This part joins a robot's column to the plate under it. From the column's axis: the column is a steel tube, 100 mm outside with a 5 mm wall, standing square on the part, with four 8 mm steel gussets reaching out to 72 mm radius at -67°, 23°, 113° and 203°. The plate below is flat aluminium with M8 threads on a 190 mm circle at -22°, 68°, 158° and 248°, and an M6 thread for a hand knob at 188° on that circle.

Cables come up through the middle, two of them with 11 mm plugs. The robot can tip the column with 190 N m in any direction, and any give here is magnified at the tool. Keep inside 240 mm diameter. We build 3,000 a year.

Tube and gussets are steel, so a foot of mild steel can be welded straight to them. It is a flat disc, laser-cut from 12 mm plate, with the screw holes drilled.

Tipped toward one screw, it and the one opposite take 190 / (2 × 0.095) = 1,000 N each. That acts 45 mm outside the tube's skin. On a strip 60 mm wide it gives 1,000 × 45 / 1,440 = 31 MPa. Strength would allow thinner plate, but half the thickness would bend eight times as much, and that shows at the tool.

The outside is 220 mm, which leaves 15 mm of metal beyond the screws' centres. Holes of 9 mm for M8 and 6.6 mm for M6 allow for the weldment's tolerance. The 60 mm bore passes the cables and their plugs easily, and leaves a 15 mm ledge inside the tube's 90 mm bore, so the tube stands on solid plate.

The part in CadQuery (millimetres):

```python
"""Column foot."""

from math import cos, radians, sin
import cadquery as cq

BASE_CABLE_ANGLE = -67
CLEAR = {6: 6.6, 8: 9}
FOOT_D, FOOT_T, FOOT_BOLT_R, FOOT_KNOB_ANGLE = 220, 12, 95, 255
STAND_BORE = 60


def polar(r, angle):
    return r * cos(radians(angle)), r * sin(radians(angle))


FOOT_BOLTS = [polar(FOOT_BOLT_R, BASE_CABLE_ANGLE + 45 + 90 * k) for k in range(4)]
FOOT_KNOB = polar(FOOT_BOLT_R, BASE_CABLE_ANGLE + FOOT_KNOB_ANGLE)

result = (
    cq.Workplane("XY")
    .circle(FOOT_D / 2)
    .circle(STAND_BORE / 2)
    .extrude(FOOT_T)
    .faces(">Z")
    .workplane(origin=(0, 0, FOOT_T))
    .pushPoints(FOOT_BOLTS)
    .hole(CLEAR[8])
    .faces(">Z")
    .workplane(origin=(0, 0, FOOT_T))
    .pushPoints([FOOT_KNOB])
    .hole(CLEAR[6])
)
```
